Slot-type light sensors low on the side of a linear axis detect the carriage near its ends of travel. Something on the carriage has to interrupt their beam.

Measured from the carriage's middle, outward from its side, and up from the axis's underside:
- Fixing: two M3 threads in the carriage's side, at ±12.5 mm along and 60 mm up.
- Sensor slot: 5 mm wide, centred 11.5 mm out, open at the top. Its floor is 9 mm up and its top 18.5 mm. The fork is 7 mm long in the direction of travel and should be fully covered.
- The axis's body and the sensors' fixing screws reach up to 5 mm out, below 22 mm.
- No contact at any time; accelerations up to 150 m/s².

Needed: 900 a year.

The beam lies some 45 mm below the screws and 11.5 mm further out, so a thin blade with a double bend does the job. I laser cut it from 1 mm stainless 304, bend it twice and tumble it. It stays bright without a coating that could flake into the sensor.

The fixing plate is 40 × 15 mm with two 3.4 mm holes. From its middle a strip 10 mm wide steps outward just below the plate and then hangs straight down. The step is high up, so the strip passes well outside the body and the screws.

The blade is centred in the slot, with 2 mm free on each side. Its tip ends 10 mm up, 1 mm above the slot's floor. The 10 mm width covers the 7 mm fork.

The acceleration acts along the strip's width, its stiff direction. The blade weighs about 3 g, so the force is only about 0.5 N.

CAD program (CadQuery, mm):

```python
"""Limit flag. Its origin lies between its screws, on the carriage's side."""

import cadquery as cq

CLEARANCE = {2.5: 2.9, 3: 3.4, 4: 4.5, 5: 5.5}
CARRIAGE_W = 137
SIDE_Y = CARRIAGE_W / 2
SENSOR_Y = 80
FLAG_L, FLAG_H, FLAG_Z, FLAG_T, FLAG_R, FLAG_CORNER = 40, 15, 51.5, 1, 1, 1.5
FLAG_HOLES, FLAG_HOLE_Z, FLAG_TAB, FLAG_STEP_Z, FLAG_TIP_Z = 25, 60, 10, 49, 10

FLAG_OUT = SENSOR_Y + FLAG_T / 2 - SIDE_Y

foot, step, tip = (z - FLAG_HOLE_Z for z in (FLAG_Z, FLAG_STEP_Z, FLAG_TIP_Z))
outer_r = FLAG_R + FLAG_T

plate = (
    cq.Workplane("XZ", origin=(0, 0, foot + FLAG_H / 2))
    .rect(FLAG_L, FLAG_H)
    .extrude(-FLAG_T)
    .edges("|Y")
    .fillet(FLAG_CORNER)
    .copyWorkplane(cq.Workplane("XZ"))
    .rarray(FLAG_HOLES, 1, 2, 1)
    .circle(CLEARANCE[3] / 2)
    .cutBlind(-FLAG_T)
)

tab = (
    cq.Workplane("YZ")
    .moveTo(0, foot)
    .lineTo(0, step + outer_r)
    .tangentArcPoint((outer_r, -outer_r))
    .lineTo(FLAG_OUT - FLAG_T - FLAG_R, step)
    .tangentArcPoint((FLAG_R, -FLAG_R))
    .lineTo(FLAG_OUT - FLAG_T, tip)
    .lineTo(FLAG_OUT, tip)
    .lineTo(FLAG_OUT, step - FLAG_R)
    .tangentArcPoint((-outer_r, outer_r))
    .lineTo(FLAG_T + FLAG_R, step + FLAG_T)
    .tangentArcPoint((-FLAG_R, FLAG_R))
    .lineTo(FLAG_T, foot)
    .close()
    .extrude(FLAG_TAB / 2, both=True)
    .faces("<Z")
    .edges("|Y")
    .fillet(FLAG_CORNER)
)

result = plate.union(tab)
```
